Two cable bundles rise through the middle of a robot's turning base, past greased gears. Design the fixed pipe that parts the two.

Heights count from the turret's flat seat, a 144 mm round face with four M6 threads on a 128 mm circle. Below it the turret has a 110 mm bore, 26 mm deep. From −80 to −178 a gear sleeve with a 114 mm bore spins round the pipe at up to 825 rpm. From −178.5 to −213 lies the reducer's output, bored 110.1 mm. It turns with the turret, and the joint there must hold grease.

Inside hangs a plastic liner, 99.4 mm in diameter, with a 103.7 mm collar from 214 to 220. Above the collar a rubber gland for a 104 mm bore, 30 mm thick, grips the bundles. That height gives them the length they need to twist. Build: 1,500 a year.

The pipe has to be round, straight and thin: the sleeve leaves 114 mm outside and the liner asks for 100 inside. It is turned from C45 tube at least 145 mm across, which the flange needs. The rolled bore of such a tube strays by more than the liner's 0.6 mm of play, so the tube is bought with a smaller one and bored to 100. The finish is black.

Below the flange the outside is 109.86 mm. It slides through the turret's bore and runs 2 mm clear of the spinning sleeve. Near the foot, at −198, a groove 3.4 mm wide and 1.93 mm deep takes an O-ring of 2.5 mm cord, which seals in the reducer's bore. The wall under the groove is still 3 mm.

In its groove the ring is 111 mm across, and on its way down it must pass the turret's 110 mm bore. A square mouth there would shave the ring and let grease through. In the sleeve the ring springs out again, and the reducer's bore has only a 0.5 mm chamfer at 45 degrees, too short and too steep for it. So the turret's designer and the reducer's maker are each asked for a lead-in 3 mm long at 20 degrees to the axis, which opens the upper mouth of their bore to 112 mm.

The flange is 142 mm across and 8 mm thick, with four holes for M6 screws, so the pipe comes out upward without touching the gears.

At 214 mm the bore opens to 104 mm. That step carries the liner's collar, and the 30 mm above the collar hold the gland flush with the top.

The model, in CadQuery:

```python
"""Cable pipe."""

import cadquery as cq

CHAMFER = 0.5
SPIGOT_PLAY = 0.14
CLEARANCE = 6.6  # for M6 screws
GROOVE_WIDE = 3.4
GROOVE_DEEP = 2
PIPE_D = 110
PIPE_SEAL = -198
PIPE_TOP = 250
PIPE_BORE = 100
GLAND_D = 104
GLAND_SEAT = 214
PIPE_START = -214
FLANGE_D = 142
FLANGE_THICK = 8
BOLT_CIRCLE = 128

spigot_r = (PIPE_D - SPIGOT_PLAY) / 2
flange_r = FLANGE_D / 2
pipe_r = PIPE_D / 2
gland_r = GLAND_D / 2
bore_r = PIPE_BORE / 2

# The turned profile as (r, z), with a lead-in on each square outer corner
profile = [
    (bore_r + CHAMFER, PIPE_START),
    (spigot_r - CHAMFER, PIPE_START),
    (spigot_r, PIPE_START + CHAMFER),
    (spigot_r, 0),
    (flange_r - CHAMFER, 0),
    (flange_r, CHAMFER),
    (flange_r, FLANGE_THICK - CHAMFER),
    (flange_r - CHAMFER, FLANGE_THICK),
    (pipe_r, FLANGE_THICK),
    (pipe_r, PIPE_TOP - CHAMFER),
    (pipe_r - CHAMFER, PIPE_TOP),
    (gland_r + CHAMFER, PIPE_TOP),
    (gland_r, PIPE_TOP - CHAMFER),
    (gland_r, GLAND_SEAT),
    (bore_r + CHAMFER, GLAND_SEAT),
    (bore_r, GLAND_SEAT - CHAMFER),
    (bore_r, PIPE_START + CHAMFER),
]
pipe = cq.Workplane("XZ").polyline(profile).close().revolve(360, (0, 0, 0), (0, 1, 0))

# The clearance holes for the flange screws
bolt_holes = (
    cq.Workplane("XY", origin=(0, 0, -1))
    .polarArray(BOLT_CIRCLE / 2, 45, 360, 4)
    .circle(CLEARANCE / 2)
    .extrude(FLANGE_THICK + 2)
)

o_ring_groove = (
    cq.Workplane("XY", origin=(0, 0, PIPE_SEAL - GROOVE_WIDE / 2))
    .circle(PIPE_D / 2 + 1)
    .circle(PIPE_D / 2 - GROOVE_DEEP)
    .extrude(GROOVE_WIDE)
)

result = pipe.cut(bolt_holes).cut(o_ring_groove)
```
